A spraying quadcopter's frame is two 2 mm plates held 100 mm apart. This upright spacer ties them together, eight to an aircraft, 9,600 a year.

Take the middle of its back face as datum.

- Both plates are screwed to it with M4 screws at −75, 0 and 75 mm along it, 9 mm in front of the back face. No nut can be held inside.
- In two of the eight places, 9 mm battery leads pass through at mid-height, 22 mm to each side of the middle. They run in push-in grommets made for a 25 mm hole in a 1.5 mm panel.
- The worst-loaded ones carry half the full tank in a 3 g landing: 650 N down, on the three lower screws.
- Room: 200 mm long, 25 mm deep.
- All places take the same piece, and grams count.

A channel suits this: a web to carry shear between the plates, and flanges to screw to. It is extruded in 6063-T6, sawn to 190 mm, then drilled and tapped in a jig.

With no nut inside, the flanges hold the threads, so they are 4 mm thick, one diameter for M4. The tank's 650 N acts 7.5 mm from the web. Over the flange's length that bends it to 650 × 7.5 / (190 × 4² / 6) = 10 MPa.

The web is 1.5 mm, as the grommets ask. Even if it took all of the flange's bending on the 100 mm left between the lower holes, it would see 650 × 8.25 / (100 × 1.5² / 6) = 143 MPa, under its yield of about 200. Four 25 mm holes lie along mid-height, two of them where the leads pass. Six 30 mm holes sit above and below, staggered so that about 7 mm of web stays between neighbours, like the bars of a lattice. Together they save about 25 g a rail, 200 g an aircraft.

The model, in CadQuery:

```python
"""Frame rail."""

import cadquery as cq

SOCKET_H = 100
RAIL_LENGTH, RAIL_W, RAIL_WEB, RAIL_FLANGE, RAIL_SCREW_X, RAIL_SCREW_Y = 190, 15, 1.5, 4, (-75, 0, 75), 9
RAIL_PORT_X, RAIL_PORT_D, RAIL_HOLES, RAIL_HOLE_D = (-66, -22, 22, 66), 25, [(x, z) for x in (-44, 0, 44) for z in (-27, 27)], 30
RAIL_TAP_D = 4

channel = (
    cq.Workplane("XY", origin=(0, RAIL_WEB, 0))
    .box(RAIL_LENGTH, 2 * RAIL_W, SOCKET_H - 2 * RAIL_FLANGE, centered=(True, False, True))
    .edges("|X")
    .fillet(2)
)

result = (
    cq.Workplane("XY")
    .box(RAIL_LENGTH, RAIL_W, SOCKET_H, centered=(True, False, True))
    .cut(channel)
    # screw holes through both flanges
    .copyWorkplane(cq.Workplane("XY", origin=(0, 0, SOCKET_H / 2)))
    .pushPoints([(x, RAIL_SCREW_Y) for x in RAIL_SCREW_X])
    .hole(RAIL_TAP_D)
    # ports and holes through the web
    .copyWorkplane(cq.Workplane("XZ"))
    .pushPoints([(x, 0) for x in RAIL_PORT_X])
    .circle(RAIL_PORT_D / 2)
    .cutBlind(-RAIL_WEB)
    .copyWorkplane(cq.Workplane("XZ"))
    .pushPoints(RAIL_HOLES)
    .circle(RAIL_HOLE_D / 2)
    .cutBlind(-RAIL_WEB)
)
```
